This part closes the neck of a water valve round its moving stem, and the actuator is clamped to it. All heights are from the neck's top face.

The stem is stainless, 9.95 mm across, and slides 30 mm. Guide it, seal it against 16 bar (24 bar on test) at 5 to 120 °C, and keep plant-room dirt off the seals. A fitter must be able to take the part out to renew them.

The neck offers a 35 mm recess 4 mm deep, then a 25 mm bore down to -7.4 for a static seal, then an M24 x 1.5 thread down to -37.

The actuator's foot plate lies on the neck, 10 mm thick with a 34.5 mm hole, and must be centred. Two jaws above it close on a 60° cone that widens from 23 mm at height 19.5 to 30 mm. They need a 23 mm groove below it, from 9.5. They may pull upward with 11.5 kN, at any angle about the stem. The stem's coupling comes down to 48 mm.

Quantity: 3,000 a year.

Everything here is round about the stem, so the insert is turned from bar. Brass cuts cleanly and lets a stainless stem slide without seizing.

The 10 mm bore guides the stem over 52 mm below the first seal. Two O-rings of 2.5 mm cord sit above, in grooves 14 mm across, squeezed by about 19%. A wiper in a 16 mm pocket at the top keeps dirt off them. A third O-ring, on a 21 mm groove floor in the neck's 25 mm bore, is squeezed by 20%.

The 34 mm collar centres the foot plate with 0.25 mm of play a side. The clamp groove and its cone run all the way round, so the actuator can face any way.

The weakest section is where the lower seal groove just overlaps the clamp groove: 23 mm outside, 14 mm inside, 261 mm². At 11.5 kN it carries 44 N/mm².

A 27 mm hexagon, 6 mm high, takes the spanner when the seals are renewed.

The model, in build123d:

```python
"""Neck insert. Guides, seals and wipes the stem; the jaws wedge under the cone of its groove."""

import math
from build123d import *

def tan(degrees):
    return math.tan(math.radians(degrees))


STEM_D = 10
INSERT_D, INSERT_SINK, INSERT_TOP, INSERT_AF, INSERT_HEX = 34, 4, 34, 27, 6
INSERT_THREAD = 24
INSERT_L = 33
SEAL_GAP = 2
SEAL_W = 3.4
NECK_SEAL_D = 21
STEM_SEALS = (21, 26.5)
WIPER_D, WIPER_H = 16, 3
GROOVE_D, GROOVE_Z, GROOVE_TOP, WEDGE_D, WEDGE = 23, 9.5, 19.5, 30, 60  # the jaws' groove


def outline(points):
    """A face through the corners (x, y), or (x, y, radius) where one is rounded."""
    with BuildSketch() as face:
        with BuildLine():
            Polyline([p[:2] for p in points], close=True)
        make_face()
        for x, y, radius in (p for p in points if len(p) == 3):
            fillet(face.vertices().sort_by_distance((x, y, 0))[0], radius)
    return face.sketch


def turned(points):
    """The solid of revolution about z of a profile (radius, z)."""
    with BuildPart() as part:
        with BuildSketch(Plane.XZ):
            add(outline(points))
        revolve(axis=Axis.Z)
    return part.part


SEAL_FLOOR = -INSERT_SINK - SEAL_W


def wedge(r):
    """The point of the insert's cone at this radius."""
    return r, GROOVE_TOP + (r - GROOVE_D / 2) * tan(WEDGE)


WEDGE_TOP = wedge(WEDGE_D / 2)[1]

r, thread, bore = INSERT_D / 2, INSERT_THREAD / 2, STEM_D / 2
with BuildPart() as insert:
    add(turned([(bore, -INSERT_L), (thread - 1, -INSERT_L), (thread, 1 - INSERT_L), (thread, SEAL_FLOOR), (NECK_SEAL_D / 2, SEAL_FLOOR),
                (NECK_SEAL_D / 2, -INSERT_SINK), (r, -INSERT_SINK), (r, GROOVE_Z), (GROOVE_D / 2, GROOVE_Z), (GROOVE_D / 2, GROOVE_TOP),
                (WEDGE_D / 2, WEDGE_TOP), (r, WEDGE_TOP), (r, INSERT_TOP), (bore, INSERT_TOP)]))
    with Locations(*[(0, 0, z) for z in STEM_SEALS]):
        Cylinder(bore + SEAL_GAP, SEAL_W, mode=Mode.SUBTRACT)
    with Locations((0, 0, INSERT_TOP)):
        Hole(WIPER_D / 2, WIPER_H)
    with BuildSketch(Plane.XY.offset(INSERT_TOP)):
        Circle(r + 1)
        RegularPolygon(INSERT_AF / 2, 6, major_radius=False, mode=Mode.SUBTRACT)
    extrude(amount=-INSERT_HEX, mode=Mode.SUBTRACT)

result = insert.part
```
